- Raises the lower joints of two hydraulic legs above the floor frame of a motion platform.
- Below it lies a frame tube 120 mm wide with 4 mm side walls and corners rounded to 8 mm outside, its top 60 mm above the floor.
- Above it comes a joint pad, 170 x 200 mm, with its underside 150 mm above the floor. The pad is centred on the post, but in two of three places it is turned 30 degrees to it.
- The legs' ball centres are 250 mm above the floor and 20 mm outward of the post's middle. With both legs stalled they push 31 kN down and 12 kN outward.
- Need: 360 a year, for indoor use.

At the post's foot the legs cause 12 kN × 190 mm + 31 kN × 20 mm = 2.9 kN·m of tipping besides the 31 kN of pressure. A short box tube takes both in any direction, which suits a pad that sits at different angles.

I choose 120 × 120 × 8 mm, so that two sides stand over the side walls of the tube below. A narrower post would press on that tube's unsupported top. Pressure gives 9 MPa and bending at most about 32 MPa at a corner, so S235 is ample. The 8 mm wall covers the 4 mm wall beneath it. But it stands just over that tube's rounded corner and touches it only with its inner edge, so along these two sides the weld must fill the groove out to the post's face.

Turned by 30 degrees, the rounded corners reach 76 mm from the pad's centre line. The pad's edge is at 85, which leaves 9 mm for the weld. Two square saw cuts, 90 mm apart, finish the piece.

CAD program (build123d, mm):

```python
"""Joint post, lying along x with the origin at its middle; in the frame x points up."""

import math
from collections import namedtuple
from build123d import *

Tube = namedtuple("Tube", "w h wall")
SPOT_DEPTH = 1
MOUTH_CHAMFER = 0.3
DRILL_POINT = 0.3  # height of a 118 degree point, in diameters
LOW_Z, TOP_Z = 250, 830
SIDE_TUBE = Tube(60, 60, 4)
CROSS_TUBE = Tube(120, 60, 4)
POST_TUBE = Tube(CROSS_TUBE.w, CROSS_TUBE.w, 8)  # its sides stand over the cross member's walls, and the welds fill that tube's rounded corners
BASE_H = SIDE_TUBE.h
DECK_Z = 930
FOOT_T = 15
PAD_T = 15
BALL_H = DECK_Z - PAD_T - FOOT_T - TOP_Z  # ball centres over the top of the 15 mm foot plate that is bolted onto the pad
POST_H = LOW_Z - BALL_H - FOOT_T - PAD_T - BASE_H


def sin(angle):
    return math.sin(math.radians(angle))


def cos(angle):
    return math.cos(math.radians(angle))


def tan(angle):
    return math.tan(math.radians(angle))


def outline(points, plane=Plane.XY):
    with BuildSketch(plane) as sketch:
        Polygon(*points, align=None)
    return sketch.sketch


def drill(holes):
    for hole in holes:
        r, mouth = hole.d / 2, hole.thread.d / 2 if hole.thread else hole.d / 2
        steps = [(mouth, hole.tapped), (r, hole.tapped)] if hole.thread else []
        face = [(0, -2 * SPOT_DEPTH), (hole.spot / 2, -2 * SPOT_DEPTH), (hole.spot / 2, 0), (mouth + MOUTH_CHAMFER, 0), (mouth, MOUTH_CHAMFER)]
        section = outline([*(face if hole.spot else [(0, -1), (mouth, -1)]), *steps, (r, hole.depth), (0, hole.depth + DRILL_POINT * hole.d)], Plane.XZ)
        revolve(Plane(hole.at, z_dir=hole.along).location * section, Axis(hole.at, hole.along), mode=Mode.SUBTRACT)


tube = POST_TUBE
length = POST_H
mitre = 0
holes = ()

with BuildPart() as part:
    with BuildSketch(Plane.YZ):
        RectangleRounded(tube.w, tube.h, 2 * tube.wall)
        RectangleRounded(tube.w - 2 * tube.wall, tube.h - 2 * tube.wall, tube.wall, mode=Mode.SUBTRACT)
    extrude(amount=length / 2 + tube.w * tan(mitre), both=True)
    if mitre:
        for s in (-1, 1):
            split(bisect_by=Plane((s * length / 2, 0, 0), z_dir=(s * cos(mitre), sin(mitre), 0)), keep=Keep.BOTTOM)
    drill(holes)

result = part.part
```
